- Where it goes: inside the upper edge of an electronics box, in the corner between lid and wall. It lets the lid be screwed down, and stays on the wall when the lid comes off.
- Lid and wall are 3 mm acrylic at right angles. Datum: the line where their inner faces meet.
- Screws are M3 x 8 with button heads, put in from outside. One comes through the lid.
- The lid is opened for service, so its thread must last, and its screw's torque mustn't turn the part.
- Room: 20 mm from the datum line along lid and wall; 50 mm lengthwise.
- Four a year.

Acrylic can't hold a thread that is used often, so the thread goes into metal. A piece of 12 x 12 mm aluminium bar fills the corner and bears flat on both panels. It needs only a saw, a drill and a tap.

The wall holds it by two M3 screws, 25 mm apart. A single one would let the block swing about it while the lid is off, and the lid's hole would then miss the thread. The lid's own thread lies midway between them, at right angles. Along the bar, 9.5 mm of metal separates it from each of the others, so the holes don't meet.

A length of 34 mm leaves 3 mm beyond each outer thread. All three are tapped right through, which is easier than blind holes. After 3 mm of acrylic, the screws still reach 5 mm into the aluminium.

CAD program (build123d, mm):

```python
"""Long block.

The origin is the block's middle, and its length lies along z. The wall is at x = 6 and the lid at y = 6, so the datum line runs along z there.
"""

import math
from functools import cache
from build123d import *

DOWN = (Align.CENTER, Align.CENTER, Align.MAX)
PITCH = {2: 0.4, 3: 0.5, 4: 0.7, 5: 0.8}
CORE = {2: 1.6, 3: 2.5, 4: 3.3, 5: 4.2}  # tap drills
BLOCK, BLOCK_L, BLOCK_STAGGER = 12, 16, 4  # tapped blocks behind the panels' screws
LONG_BLOCK_L, LONG_BLOCK_PITCH = 34, 25
CORNER_BLOCK_WALL = 25
CORNER_BLOCK_LID = 14


def facing(point, way):
    """A hole's place: it goes through point, and its axis lies along way."""
    return Plane(point, z_dir=way).location


EAST = Vector(1, 0, 0)
NORTH = Vector(0, 1, 0)


def drilled_depth(size, thread):
    return thread + 3 * PITCH[size]


@cache
def blind_hole(diameter, depth, thread=0, thread_depth=0):
    """The room that a drill leaves below z = 0, with its point, and with its thread at the major diameter."""
    with BuildPart() as hole:
        Cylinder(diameter / 2, depth, align=DOWN)
        with Locations((0, 0, -depth)):
            Cone(0, diameter / 2, diameter / 2 / math.tan(math.radians(59)), align=DOWN)
        if thread:
            Cylinder(thread / 2, thread_depth, align=DOWN)
    return hole.part


def tapped(size, depth):
    return blind_hole(CORE[size], drilled_depth(size, depth), size, depth)


BLOCKS = {  # length along z; heights of the tapped holes along x, and along y
    "Panel block": (BLOCK_L, [BLOCK_STAGGER], [-BLOCK_STAGGER]),
    "Long block": (LONG_BLOCK_L, [-LONG_BLOCK_PITCH / 2, LONG_BLOCK_PITCH / 2], [0]),
    "Corner block": (LONG_BLOCK_L, [LONG_BLOCK_L / 2 - CORNER_BLOCK_WALL], [LONG_BLOCK_L / 2 - CORNER_BLOCK_LID]),
}


def tapped_block(length, along_x, along_y, end_thread=0):
    with BuildPart() as block:
        Box(BLOCK, BLOCK, length)
        with Locations(*[facing((0, 0, z), EAST) for z in along_x], *[facing((0, 0, z), NORTH) for z in along_y]):
            Hole(1.5)
        if end_thread:
            with Locations((0, 0, length / 2)):
                add(tapped(3, end_thread), mode=Mode.SUBTRACT)
    return block.part


result = tapped_block(*BLOCKS['Long block'])
```
